A pair of keys, eight a year for four stamping tools, backs up the dowels of a die plate against side thrust, taken as 9 kN, a tenth of its 90 kN piercing force. The plate's long edges lie at y = ±380 mm from the tool's centre line, from 25 to 70 mm above the shoe, over a backing plate that is 1 mm narrower on each side. Each key stands in a round seat in the shoe, 70 mm across and 10 mm deep, centred at y = ±415 over an M20 thread that ends 42 mm below the shoe's top, and it must stay below the die's face, where the strip runs.

The key has to meet a straight edge from a bored seat. A round one does so however it is turned, so it needs no aligning, and it comes from the lathe complete. C45 is strong enough unhardened.

Its diameter is 69.96 mm. It slips into the 70 mm seat and stands 0.02 mm from the plate's edge, so the plate can still be lifted out but can hardly shift.

The key is 55 mm high: 10 mm in the seat and 45 mm above the shoe. It overlaps the die plate by 20 mm and ends 25 mm below its face. The seat's wall takes the thrust above the key's 1 mm chamfer, 9,000 N / (70 x 9 mm) = 14 MPa, and an M20 screw keeps the key from tipping. The plate's edge touches the key only along a line, 19 mm long below the upper chamfer, and there the full thrust peaks at 0.418 x √(9,000 N x 210,000 MPa / (19 x 35 mm)) = 705 MPa. Unhardened C45 begins to yield in such a contact at about 550 MPa, so the key may get a flat about 1 mm wide and less than 0.005 mm deep, which does no harm.

The counterbore is 22 mm deep and hides the 20 mm screw head. An M20 x 60 screw then has 27 mm of thread in the shoe.

CAD program (OpenSCAD, mm):

```openscad
// Side key. Origin in the middle of its foot, 10 mm below the shoe's top.

$fn = 96;

PLAY = 0.04;  // running and slip fits, on the diameter
KEY_D = 70;
KEY_H = 55;
KEY_CBORE = 22;

// M20 screw
clear = 22;
cbore = 33;

d = KEY_D - PLAY;
height = KEY_H;
sunk = KEY_CBORE;
chamfer = 1;
eps = 0.01;

module chamfered_cylinder(r, h, c) {
    rotate_extrude()
        polygon([[0, 0], [r - c, 0], [r, c], [r, h - c], [r - c, h], [0, h]]);
}

module screw_hole(top) {
    translate([0, 0, -eps])
        cylinder(d = clear, h = top + 2 * eps);
    translate([0, 0, top - sunk])
        cylinder(d = cbore, h = sunk + eps);
}

difference() {
    chamfered_cylinder(d / 2, height, chamfer);
    screw_hole(height);
}
```
